Visitors like to squeeze a robot's ears. Ours are hollow and split down the middle: a front and a back half shell, 3 mm ABS, meet there with a 0.2 mm gap. Under a 30 N squeeze the two edges must not step past each other. Design a hidden piece that keeps them flush.

Inside, each ear is a cone about a sideways axis. Its bore is 89.8 mm at 118 mm from the head's centre and narrows to 84.2 mm at 128 mm. The front half is fitted first. The back half is then pushed on straight from behind, and must come off again for service. Two ears per head, 400 pieces a year.

A full ring inside the cone crosses the seam at the top and at the bottom in one piece. It is bonded into the front half; the half that stands out behind is a tongue, and the back shell slides over it and comes off again.

The outside follows the ear's cone with 0.1 mm to spare: 89.6 mm narrowing to 84 mm over a length of 10 mm. That gap is the glue line in front and the sliding clearance behind, so the edges can step by little more than that. But neither the print nor the shells hold 0.1 mm at this size: bonded blindly at 118 mm, a ring may jam the back half or leave it loose. So each ring is first tried dry in its own two halves and shifted along its axis until the back half only just slides on. That place leaves no room for glue, so the ring is marked and bonded 0.4 mm nearer the head's centre, where the taper opens the gap to 0.1 mm. It then suits only these two halves, so they stay together as a pair. Once bonded, it can't be shifted to suit a new back half, so both halves are replaced together, with new rings.

The wall is 2.5 mm. The closed hoop backs up the thin edges where a squeeze would push one of them inward.

I print it in ABS, which bonds to the ABS shell, with the wide flat end on the bed. The inner face overhangs as the cone rises, but it leans only 16° from upright, so it needs no support.

CAD program (FreeCAD, mm):

```python
"""Ear ring. Bonded into the front half of an ear; the back half sits on it.

z is the ear's sideways axis and runs outward; z = 0 is the wide end, drawn for 118 mm from the head's centre.
Each ring is set along its taper to suit its own two halves: 0.4 mm inward from where the back half only just slides on.
"""

import math
import FreeCAD as App
import Part
from FreeCAD import Vector

WALL = 3
GLUE = 0.1
EAR_X = 136
EAR_ROOT_X = 100
EAR_ROOT_R = 53
EAR_R = 43
EAR_RING_X, EAR_RING_L, EAR_RING_T = 118, 10, 2.5  # tongues across the seam inside the ears


def ear_radius(x, depth):
    """Of an ear's cone, so deep under its skin."""
    slope = (EAR_ROOT_R - EAR_R) / (EAR_X - EAR_ROOT_X)
    return EAR_ROOT_R - slope * (x - EAR_ROOT_X) - depth * math.hypot(1, slope)


wide, narrow = (ear_radius(x, WALL + GLUE) for x in (EAR_RING_X, EAR_RING_X + EAR_RING_L))
tongue = Part.makeCone(wide, narrow, EAR_RING_L)
tongue = tongue.cut(Part.makeCone(wide - EAR_RING_T, narrow - EAR_RING_T, EAR_RING_L))

result = tongue
Part.show(result)
```
